- One sheet of a servo motor's stator stack, 114 mm long; it guides the rotor's flux and holds the winding.
- Rotor: four poles, 59 mm across, about 0.4 T at its surface, 6,000 rpm (200 Hz).
- Winding: 12 coils, each with both sides in slots of their own; 48 turns of 1.06 mm wire a side, inside 0.25 mm paper and a 0.35 mm wedge. The wires enter from the bore.
- Housing: aluminium, bore 100 H7, put on hot; it must still grip at 130 °C.
- A 3.5 mm dog point in the housing, tip at radius 48.7, sets the stack's angle.
- The stack must hold together by itself before the housing goes on.
- 342,000 sheets a year.

At 200 Hz solid iron would heat up, so the stack is 228 sheets of 0.5 mm M400-50A with insulated faces. A progressive die stamps them, and the volume pays for it.

Twelve coils with two sides each need 24 slots. The teeth are parallel and 2.8 mm wide. One tooth collects the flux of 7.85 mm of bore, so it carries about 0.4 × 7.85 / 2.8 = 1.1 T. That leaves a slot of some 98 mm² for 42 mm² of copper, paper and air between round wires. The mouth is 2.2 mm, enough for the wires one after another. The bore is 60 mm, for a 0.5 mm gap.

The outside is 100.18 ±0.015 mm. Against the H7 bore at least 0.13 mm of interference remains, which lasts to about 134 °C.

Four grooves of 1 mm radius take weld seams below the surface. A notch 4 mm wide, floor at 48.4, clears the dog. All five lie behind teeth, where they cost the yoke least. Behind the slots it is 5.0 mm deep; the grooves leave 4.6 mm, but the notch's corners only 3.5 mm. Half a magnet, 21 mm of the rotor's surface, sends about 0.4 × 21 = 8.4 T·mm through the yoke. That makes 1.7 T behind the slots and would make 2.4 T at the notch, more than the steel carries. So it saturates there for a few millimetres and a little flux is lost whenever a gap between magnets passes: the notch must become no wider or deeper.

CAD program (FreeCAD, mm):

```python
"""Stator lamination."""

import math
import FreeCAD as App
import Part
from FreeCAD import Vector

STATOR_BORE = 100
LABEL_ANGLE = 45
SHEET_T = 0.5
SHRINK_FIT = 0.18  # 0.13 at the least, which grips to 134 C; the housing runs near 100 C
GAP_BORE = 60
SLOTS = 24
SLOT_PITCH = 360 / SLOTS
TOOTH_W = 2.8
SLOT_MOUTH = 2.2
SLOT_FROM = 31.3
SLOT_TO = 45
SLOT_R = 1.5
SEAM_GROOVE_R = 1
NOTCH = (4, 48.4)  # width and floor: it slides over a dog point in the housing, which clocks the stator as it goes in


def slot_angle(k):
    return (k - 0.5) * SLOT_PITCH


def slot_half(u, inset=0):
    """Half the width of a slot at u from the axis, between parallel teeth."""
    a = math.radians(SLOT_PITCH / 2)
    return u * math.tan(a) - (TOOTH_W / 2 + inset) / math.cos(a)


def slot_body(inset=0, start=SLOT_FROM):
    """A slot on +X without its mouth, less inset on flanks and floor."""
    end = SLOT_TO - inset
    points = [
        Vector(start, -slot_half(start, inset), 0),
        Vector(end, -slot_half(end, inset), 0),
        Vector(end, slot_half(end, inset), 0),
        Vector(start, slot_half(start, inset), 0),
    ]
    slot = Part.Face(Part.makePolygon(points + points[:1])).extrude(Vector(0, 0, SHEET_T))
    corners = [
        e for e in slot.Edges
        if abs(e.CenterOfMass.x - end) < 1e-6 and abs(e.CenterOfMass.z - SHEET_T / 2) < 1e-6
    ]
    return slot.makeFillet(SLOT_R - inset, corners)


def turned(shape, angle):
    """A copy of shape, turned about the stator's axis."""
    return shape.rotated(Vector(0, 0, 0), Vector(0, 0, 1), angle)


# the seams of the two round faces lie in the notch and in a slot mouth, so that they are cut away
sheet = turned(Part.makeCylinder((STATOR_BORE + SHRINK_FIT) / 2, SHEET_T), LABEL_ANGLE)
sheet = sheet.cut(turned(Part.makeCylinder(GAP_BORE / 2, SHEET_T), slot_angle(1)))

slot = slot_body()
sheet = sheet.cut([turned(slot, slot_angle(k)) for k in range(SLOTS)])

mouth = Part.makeBox(3, SLOT_MOUTH, SHEET_T, Vector(SLOT_FROM - 1 - 3 / 2, -SLOT_MOUTH / 2, 0))
sheet = sheet.cut([turned(mouth, slot_angle(k)) for k in range(SLOTS)])

groove = Part.makeCylinder(SEAM_GROOVE_R, SHEET_T, Vector(STATOR_BORE / 2, 0, 0))
sheet = sheet.cut([turned(groove, SLOT_PITCH + k * 90) for k in range(4)])  # take the weld seams

notch = Part.makeBox(3, NOTCH[0], SHEET_T, Vector(NOTCH[1], -NOTCH[0] / 2, 0))
sheet = sheet.cut(turned(notch, LABEL_ANGLE))  # also clocks the sheets on the stacking bar

result = sheet
Part.show(result)
```
